Where a 3.8 mm data cable leaves its plug, it needs a flexible guide that spreads its bend. The guide is pushed on by hand and has to stay on. Distances are in mm, measured back from the plug's rear face and out from the cable axis.

- Two rigid hooks stand out of that face, 4.0 high about the axis. Their arms lie 2.2 to 3.3 to each side and end 1.9 back. Barbs reach out to 3.9, and their catching faces are 1.05 back.
- The cable turns aside in any direction, on radii down to 20.
- Crossing cords slide over the plug's top, 3.3 above the axis; nothing may stand above it.
- Neighbouring plugs allow a width of 11.6. The guide may reach 11 back.
- Indoors, −10 to 75 °C.
- Yearly need: 2,000,000.

It has to stretch over rigid barbs and then flex with the cable, so I mould it in thermoplastic polyurethane.

The front block is 9.8 × 6.6 mm, level with the plug's top. Its socket is 3.35 mm to each side, so the walls stretch 0.55 mm over the barbs before these drop into side pockets. The pockets open right through, and the two mould halves can form them from the sides.

From the block the body tapers to 5.8 mm square at 7.4 mm back, round a bore of 4.0 mm at its narrow end. Slots 0.8 mm wide cut in alternately from the sides and from top and bottom, leaving webs 1.4 mm wide. One pair of slots lets it bend sideways, and two pairs let it bend up and down. Sideways it closes up after about 11°, so the 20 mm turn needs testing in that direction first.

The part in FreeCAD (millimetres):

```python
"""Boot. Y runs back along the cable's axis from the front of the plug's body, so the plug's rear face lies at y = BOOT_Y, 22.7; z is up."""

from math import atan, cos, pi, radians, sin, tan
import FreeCAD as App
import Part
from FreeCAD import Vector

PLUG_H = 6.6
PLUG_L = 21.5
DRAFT = 0.5
PLAY = 0.05
SLOPE = tan(radians(DRAFT))
FLANGE_T = 1.2
JAW_TOP = 2.0
HOOK_X = 3.3
HOOK_L = 1.9
HOOK_NECK = 0.9
BOOT_Y = PLUG_L + FLANGE_T
BOOT_L, BOOT_BLOCK, BOOT_W, BOOT_END, BORE = 7.4, 2.2, 9.8, 5.8, 4.0
SLOT_W, SLOT_WEB, SIDE_SLOT, TOP_SLOTS = 0.8, 1.4, 4.55, (3.05, 6.1)


def about(size):
    return -size / 2, size / 2


def slab(x, y, z):
    """A block between two values on each axis."""
    return Part.makeBox(x[1] - x[0], y[1] - y[0], z[1] - z[0], Vector(x[0], y[0], z[0]))


def rounded(w, h, y, r=1):
    """A flat outline with rounded sides and drafted top and bottom."""
    lean = h / 2 - w * SLOPE
    tilt = atan(2 * SLOPE)
    cx = w / 2 - r
    cz = lean + 2 * SLOPE * r - r / cos(tilt)
    end = pi / 2 - tilt

    def corner(i, k):
        """Three points on a corner's arc, from the top or bottom to the side."""
        return [Vector(i * (cx + r * cos(a)), y, k * (cz + r * sin(a))) for a in (end, end / 2, 0)]

    top, bottom = Vector(0, y, h / 2), Vector(0, y, -h / 2)
    edges = []
    last = top
    for stop in (
        corner(-1, 1),
        corner(-1, -1)[::-1],
        [bottom],
        corner(1, -1),
        corner(1, 1)[::-1],
        [top],
    ):
        edges.append(Part.LineSegment(last, stop[0]).toShape())
        if len(stop) == 3:
            edges.append(Part.Arc(*stop).toShape())
        last = stop[-1]
    return Part.Wire(edges)


def boot_core(front):
    """The socket for the plug's hooks, drawn out forwards by front, and the bore for the cable."""
    socket = slab(
        about(2 * (HOOK_X + PLAY)),
        (BOOT_Y - front, BOOT_Y + HOOK_L + PLAY),
        about(2 * (JAW_TOP + PLAY)),
    )
    bore = Part.makeCone(BORE / 2 + BOOT_L * SLOPE, BORE / 2, BOOT_L)
    bore.rotate(Vector(0, 0, 0), Vector(1, 0, 0), -90)
    bore.translate(Vector(0, BOOT_Y, 0))
    return socket.fuse(bore)


def slot(length, width, depth):
    """A round-ended slot along x, centred on the origin, reaching depth up and down."""
    r = width / 2
    x = length / 2 - r
    outline = Part.Wire([
        Part.LineSegment(Vector(-x, -r, -depth), Vector(x, -r, -depth)).toShape(),
        Part.Arc(Vector(x, -r, -depth), Vector(x + r, 0, -depth), Vector(x, r, -depth)).toShape(),
        Part.LineSegment(Vector(x, r, -depth), Vector(-x, r, -depth)).toShape(),
        Part.Arc(Vector(-x, r, -depth), Vector(-x - r, 0, -depth), Vector(-x, -r, -depth)).toShape(),
    ])
    return Part.Face(outline).extrude(Vector(0, 0, 2 * depth))


sections = [
    rounded(w, h, BOOT_Y + y)
    for y, w, h in ((0, BOOT_W, PLUG_H), (BOOT_BLOCK, BOOT_W, PLUG_H), (BOOT_L, BOOT_END, BOOT_END))
]
boot = Part.makeLoft(sections, True, True)

# pockets for the hooks' barbs
pockets = slab(
    about(2 * BOOT_W), (BOOT_Y + HOOK_NECK, BOOT_Y + HOOK_L + PLAY), about(2 * (JAW_TOP + PLAY))
)
boot = boot.cut(boot_core(1).fuse(pockets).removeSplitter())

# crossed slots let it bend both ways
slots = []
for x in about(BOOT_W + SLOT_WEB):
    side_slot = slot(BOOT_W, SLOT_W, PLUG_H)
    side_slot.translate(Vector(x, BOOT_Y + SIDE_SLOT, 0))
    slots.append(side_slot)
for y in TOP_SLOTS:
    for z in about(PLUG_H + SLOT_WEB):
        top_slot = slot(PLUG_H, SLOT_W, BOOT_W)
        top_slot.rotate(Vector(0, 0, 0), Vector(0, 1, 0), 90)
        top_slot.translate(Vector(0, BOOT_Y + y, z))
        slots.append(top_slot)
boot = boot.cut(slots)

result = boot
Part.show(result)
```
